Two of these go into each robot, 1,200 a year. The piece is the floor of a removable nest in which a moulded housing lies while it is screwed together.

Measure from the nest's middle and from the floor's underside. The nest rests on four corner ledges, each about 27 mm square, inside a pocket of 219.2 × 301.2 mm with corners of 6.6 mm radius. It should have 0.1 mm of play on each side. A frame of the same outline is glued on top and has M4 threads at x ±101.5, y ±142.5, 9 mm deep. The housing, 207.6 × 280.6 mm, lies inside that frame.

A 5 mm dowel at x 95, y 90 rises 5 mm above the ledges' level. The nest must go in one way round only.

The load is 10 kg spread over the floor and a 70 N push anywhere. Operators lift the nest out by hand, so it should be light.

A flat, light plate that is handled all day suits phenolic laminate, cut to 219 × 301 mm on the router with corners of 7 mm radius. It is 8 mm thick.

The frame's screws come from below, right over the corner ledges, so their heads are countersunk flush. Otherwise the nest would stand on them.

A round recess, 9 mm wide and 5.5 mm deep, clears the dowel by 2 mm all round and 0.5 mm above. It lies off centre: turned by half a turn, the nest meets the dowel with its flat underside and visibly stands high.

A pocket in the top, 164 × 232 × 2 mm, leaves the housing bearing on a rim at least 21 mm wide. The floor is 6 mm thick there. Over 250 mm between ledges the loads make 70 × 250 / 4 + 98 × 250 / 8 = 7,400 N mm, or 5.7 MPa in a section 219 × 6 mm.

The model, in CadQuery:

```python
"""Nest plate."""

import cadquery as cq

CLEARANCE = {3: 3.4, 4: 4.5, 5: 5.5, 6: 6.6, 8: 9, 16: 16.2}  # ISO 273 medium up to M8; M16 is closer
NEST = (219, 301)
NEST_RADIUS = 7
NEST_PLATE = 8
NEST_RECESS = (164, 232, 2)
NEST_KEY, NEST_KEY_RECESS = (95, 90), (9, 5.5)  # a dowel off centre lets the nest in one way only
NEST_SCREWS = [(x, y) for x in (-101.5, 101.5) for y in (-142.5, 142.5)]


def countersunk(body, points, m):
    """For an ISO 10642 head."""
    return (
        body.faces("<Z")
        .workplane(origin=(0, 0, 0))
        .pushPoints(points)
        .cskHole(CLEARANCE[m], 2.24 * m, 90)
    )


def opening(size, radius, depth, top):
    """A rounded window, cut behind the plane at the height top."""
    return (
        cq.Workplane("XY", origin=(0, 0, top - depth))
        .rect(*size)
        .extrude(depth)
        .edges("|Z")
        .fillet(radius)
    )


plate = (
    cq.Workplane("XY")
    .rect(*NEST)
    .extrude(NEST_PLATE)
    .edges("|Z")
    .fillet(NEST_RADIUS)
)
plate = plate.cut(opening(NEST_RECESS[:2], 5, NEST_RECESS[2], NEST_PLATE))  # round corners
plate = countersunk(plate, NEST_SCREWS, 4)

key_d, key_depth = NEST_KEY_RECESS
plate = plate.cut(cq.Workplane("XY").moveTo(*NEST_KEY).circle(key_d / 2).extrude(key_depth))

result = plate
```
